- Seals the lid of a hydraulic oil tank against splashes and dirt.
- Datum: the lid's centre.
- Above: a flat steel lid, 386 x 536, corners R8, 12 thick, carrying motor and pump.
- Below: a welded steel rim, not machined after welding, with a 320 x 470 window, corners R20.
- Fourteen M8 screws join them: five on each long side at x = ±177, y = 0, ±126 and ±252, and two more on each short side at x = ±59, y = ±252.
- Mineral oil, 5 to 40 °C outside and warmer within; slight vibration.
- Taken off only when the power unit comes out.
- 360 a year.

A welded rim is never quite flat, so the seal has to follow it between screws up to 126 apart. I take nitrile rubber, which stands mineral oil, in a 3 mm sheet. Tightened by 0.5, it is squeezed by 17 %.

One closed frame has no joints to leak at the corners, as four strips would. It is stamped from sheet in one piece. The outline follows the lid and the window follows the rim, which gives a band 33 wide: all the seat there is, with nothing hanging into the tank.

The holes are 9 for M8 screws. They leave 11.5 of rubber outside and 12.5 inside, enough that the web doesn't tear when the limp frame is laid over the screw holes.

The model, in CadQuery:

```python
"""Tank gasket."""

import cadquery as cq

WIDTH = 450
BACK_Y = 800
THROAT = 220
SIDE_T = 20
PLATE_T = 10
INNER = WIDTH - 2 * SIDE_T
RIM_W = 45
GASKET_T = 3
LID_ROOM, LID_INSET = 12, 28  # from the walls: to the lid, clear of the rim's welds, and to its screws
TANK_L = BACK_Y - THROAT - 2 * PLATE_T
LID_SIZE, LID_R, RIM_WINDOW, RIM_R = (INNER - 2 * LID_ROOM, TANK_L - 2 * LID_ROOM), 8, (INNER - 2 * RIM_W, TANK_L - 2 * RIM_W), 20
LID_HOLES = [(x * (INNER - 2 * LID_INSET) / 6, y * (TANK_L - 2 * LID_INSET) / 4) for x in (-3, -1, 1, 3) for y in range(-2, 3) if abs(x) == 3 or abs(y) == 2]
CLEAR = {4: 4.5, 5: 5.5, 6: 6.6, 8: 9, 10: 11, 12: 13.5}

window = cq.Workplane("XY").rect(*RIM_WINDOW).extrude(GASKET_T).edges("|Z").fillet(RIM_R)

result = (
    cq.Workplane("XY")
    .rect(*LID_SIZE)
    .extrude(GASKET_T)
    .edges("|Z")
    .fillet(LID_R)
    .cut(window)
    .faces(">Z")
    .workplane(origin=(0, 0, 0))
    .pushPoints(LID_HOLES)
    .hole(CLEAR[8])
)
```
